Background: a restaurant robot is driven by two wheels, which also steer it by turning on the spot. This is the running surface of one wheel.

- Rolling diameter: 140 mm.
- It sits on a cast aluminium rim, 40 mm wide, that tapers from 116 mm at the inner edge to 114.8 mm at the outer. A groove 6 mm wide, 113 mm across at its floor, begins 13 mm from the inner edge.
- A removable cover, 115 mm across and 3 mm thick, is screwed to the inner edge and must still come off.
- Free room: 10 mm inboard of the rim, 20 mm outboard.
- Load: 145 N at rest, about 230 N over a sill. Drive torque peaks at 10 N m.
- Floors are tiled or wooden, sometimes greasy, and must not be marked.
- 4,000 a year.

Grease rules out rubbers that swell in oil, so I choose a non-marking NBR. It is pressed and vulcanised directly onto the primed rim. A separate ring could creep under 10 N m; bonded over about 14,500 mm2, the same torque gives only 0.012 MPa of shear. Rubber also fills the rim's groove and keys the tyre sideways.

From rim to tread there are 12 mm of rubber, which cushions sills and tile joints. The tyre is 45 mm wide and overhangs the rim at both edges. On the inner side it reaches 1 mm past the rim, around the cover's edge, with 0.5 mm of clearance so that the cover still comes off.

The tread is crowned by 4 mm. The wheel therefore stands mainly on its middle and scrubs less when the robot turns on the spot. Its shoulders are rounded, and the mould parts round the crown.

The part in build123d (millimetres):

```python
"""Tyre. z runs outboard along the axle; the rim's inner edge lies at z = 4."""

from build123d import *

WHEEL_D = 140
TYRE_W = 45
TYRE_CROWN = 4
TYRE_Z = 3
HUB_D = 116
HUB_Z = 4
HUB_END = 47
RIM_GROOVE = (17, 23, 1.5)  # the tyre is vulcanised into it: from, to, depth
HUB_TAPER = 1.2
HUB_OUTSIDE = [(HUB_D, HUB_Z), (HUB_D - HUB_TAPER, HUB_END - 3), (HUB_D - 7, HUB_END), (0, HUB_END)]


def rim_outline():
    """The rim from its mouth outward, with the groove that keys the tyre."""
    (d0, z0), (d1, z1), (start, end, deep) = *HUB_OUTSIDE[:2], RIM_GROOVE
    across = lambda z: d0 + (d1 - d0) * (z - z0) / (z1 - z0)
    return [(d0, z0), (across(start), start), (HUB_D - 2 * deep, start), (HUB_D - 2 * deep, end), (across(end), end), (d1, z1)]


with BuildPart() as tyre:
    with BuildSketch(Plane.XZ) as section:
        with BuildLine():
            edge = WHEEL_D / 2 - TYRE_CROWN
            Polyline((edge, TYRE_Z), (HUB_D / 2, TYRE_Z), *[(d / 2, z) for d, z in rim_outline()], (HUB_OUTSIDE[1][0] / 2, TYRE_Z + TYRE_W), (edge, TYRE_Z + TYRE_W))
            ThreePointArc((edge, TYRE_Z + TYRE_W), (WHEEL_D / 2, TYRE_Z + TYRE_W / 2), (edge, TYRE_Z))
        make_face()
        fillet(section.vertices().group_by(Axis.X)[-1], 4)
    revolve(axis=Axis.Z)

result = tyre.part
```
